A foot pedal drives a chair's pump through this cross shaft. Positions are along the shaft, from its middle.

- Bearing: plain 20 mm bore in an iron body, either side of the middle
- Pump arm: 20 mm bore, at the middle, fixed by an 8 mm dowel straight through the shaft
- Pedal: two parallel legs of 12 mm rod, at ±76 mm, passing through the shaft. Their bent spacing scatters by up to 0.86 mm. They must slide in by hand, adjust lengthwise and then be clamped by M10 × 8 screws from the shaft's ends
- Angle: with the dowel upright, the legs rise 33° from level

A 500 N stamp, 278 mm out, puts 139 Nm into the shaft, half through each leg. The ends show, and get wet and kicked; they may reach ±100 mm. Build rate: 10,000 a year.

C45 bar is sawn to 180 mm, cross-drilled and then ground to 19.9 mm, which leaves room in the bearing for 0.015 mm of chrome. The chrome protects the ends that show.

The dowel hole is 7.98 mm for a press fit. Each side of it carries 70 Nm; the drilled section resists with about 1,020 mm³, so it sees some 68 MPa.

The leg holes are 12.8 mm. Their 0.8 mm of play takes up nearly all of the legs' scatter, and the end screws then press each leg against the inner wall. A larger hole would cost strength: here 3.55 mm of steel remains on each side, with an estimated 120 MPa of shear at the stamp, still to be tested.

Axial M10 threads in both ends meet the leg holes, so the screws sit inside the shaft and nothing protrudes to catch a shoe.

The part in CadQuery (millimetres):

```python
"""Pedal shaft. Along z; the lever's legs pass along x."""

import cadquery as cq

SHAFT_D, SHAFT_L, SHAFT_PLAY, LEG_HOLE = 20, 180, 0.1, 12.8  # the holes leave room for the bent legs' spacing; the set screws take it up
LEVER_Y = 76
LEVER_RISE = 33
DOWEL_D = 8
DOWEL_PRESS = 0.02

shaft = (
    cq.Workplane("XY")
    .circle((SHAFT_D - SHAFT_PLAY) / 2)
    .extrude(SHAFT_L / 2, both=True)
    .faces("|Z")
    .edges()
    .chamfer(1)
)
for end in (">Z", "<Z"):
    shaft = shaft.faces(end).workplane(origin=(0, 0, 0)).hole(10, SHAFT_L / 2 - LEVER_Y)

leg_holes = (
    cq.Workplane("YZ")
    .pushPoints([(0, -LEVER_Y), (0, LEVER_Y)])
    .circle(LEG_HOLE / 2)
    .extrude(SHAFT_D, both=True)
)
dowel_hole = (
    cq.Workplane("XZ")
    .circle((DOWEL_D - DOWEL_PRESS) / 2)
    .extrude(SHAFT_D, both=True)
    .rotate((0, 0, 0), (0, 0, 1), -LEVER_RISE)
)

result = shaft.cut(leg_holes).cut(dowel_hole)
```
